On top of a small gripper a circuit board has to stand upright, and a sheet cover needs support next to it. Design the post that carries both.

Use three planes as datum: the deck; the cover's inner face, upright; and the deck's rear edge, square to the cover. Two M3 × 30 screws come up through the 24 mm deck, 6 mm in from the edge, at 5.5 and 12 mm from the cover. The 2 mm cover has M3 × 6 screws 6 mm in from the edge, at heights of 13 and 21 mm. The board's M3 × 16 screws pass 1.6 mm of board and 8 mm spacers that stand on the edge plane, 11.5 mm from the cover, at heights of 13 and 24 mm. The cover's lid is 30 mm above the deck. Loads are a few newtons. 100 a year.

Three sets of screws arrive from three directions at right angles. A solid block gives each a flat face and enough thread. A bent bracket would need nuts in places that can't be reached once the cover is on.

The block is 12 × 16.5 mm and 28 mm high, 2 mm short of the lid, milled from 6061-T6 bar and anodised. All six holes are M3 threads: two from below, 7 mm deep for the 6 mm that the deck screws reach; two toward the cover, 5 mm deep for 4 mm; two toward the board, 7.5 mm deep for 6.4 mm.

The drillings from below end under 9 mm of height, and the lowest cross hole is at 13 mm, so they don't meet. The cover's and the board's holes are apart in depth. Strength decides nothing here. The upright corners have a 0.5 mm radius.

The model, in CadQuery:

```python
"""Board holder. The deck is at z = 0, the cover's inner face at y = 23.5 and the deck's rear edge at x = 17."""

import cadquery as cq

HEAD_HOLES = [(9, -2.5), (9, 8.5)]
STAND_X = (5, 17)
STAND_Y = (23.5, 40)
STAND_H = 28
STAND_SCREWS_Y = (29, 35.5)
HEAD_BOARD_CENTRE = (44, 15.5)
CHEEK_SCREWS_Z = (13, 21)
XP = (1, 0, 0)
YM = (0, -1, 0)
ZM = (0, 0, -1)
PITCH = {2: 0.4, 2.5: 0.45, 3: 0.5, 4: 0.7, 5: 0.8, 6: 1}
POINT, EDGE = 0.3, 0.5  # a drill's point for each mm of diameter; corner radius of blocks


def pilot(size, depth):
    """Diameter and depth of the drilling under a tapped hole."""
    return round(size - PITCH[size], 2), depth + 2 * PITCH[size]


def tapped(body, way, spots, size, depth):
    """Sinks tapped holes into the body; way points out of the face."""
    d, drilled = pilot(size, depth)
    tool = (
        cq.Workplane("XZ")
        .polyline([
            (0, 0),
            (size / 2, 0),
            (size / 2, -depth),
            (d / 2, -depth),
            (d / 2, -drilled),
            (0, -drilled - POINT * d),
        ])
        .close()
        .revolve(360, (0, 0), (0, 1))
        .val()
    )
    for spot in spots:
        body = body.cut(cq.Workplane(obj=tool.moved(cq.Location(cq.Plane(origin=spot, normal=way)))))
    return body


STAND_SPOTS = [(sum(STAND_X) / 2, y, 0) for y in STAND_SCREWS_Y]
CHEEK_SPOTS = [(sum(STAND_X) / 2, STAND_Y[0], z) for z in CHEEK_SCREWS_Z]
HEAD_BOARD_SPOTS = [(STAND_X[1], HEAD_BOARD_CENTRE[0] - x, HEAD_BOARD_CENTRE[1] + y) for x, y in HEAD_HOLES]

holder = (
    cq.Workplane("XY", origin=(STAND_X[0], STAND_Y[0], 0))
    .box(STAND_X[1] - STAND_X[0], STAND_Y[1] - STAND_Y[0], STAND_H, centered=False)
    .edges("|Z")
    .fillet(EDGE)
)
holder = tapped(holder, ZM, STAND_SPOTS, 3, 7)
holder = tapped(holder, YM, CHEEK_SPOTS, 3, 5)
holder = tapped(holder, XP, HEAD_BOARD_SPOTS, 3, 7.5)

result = holder
```
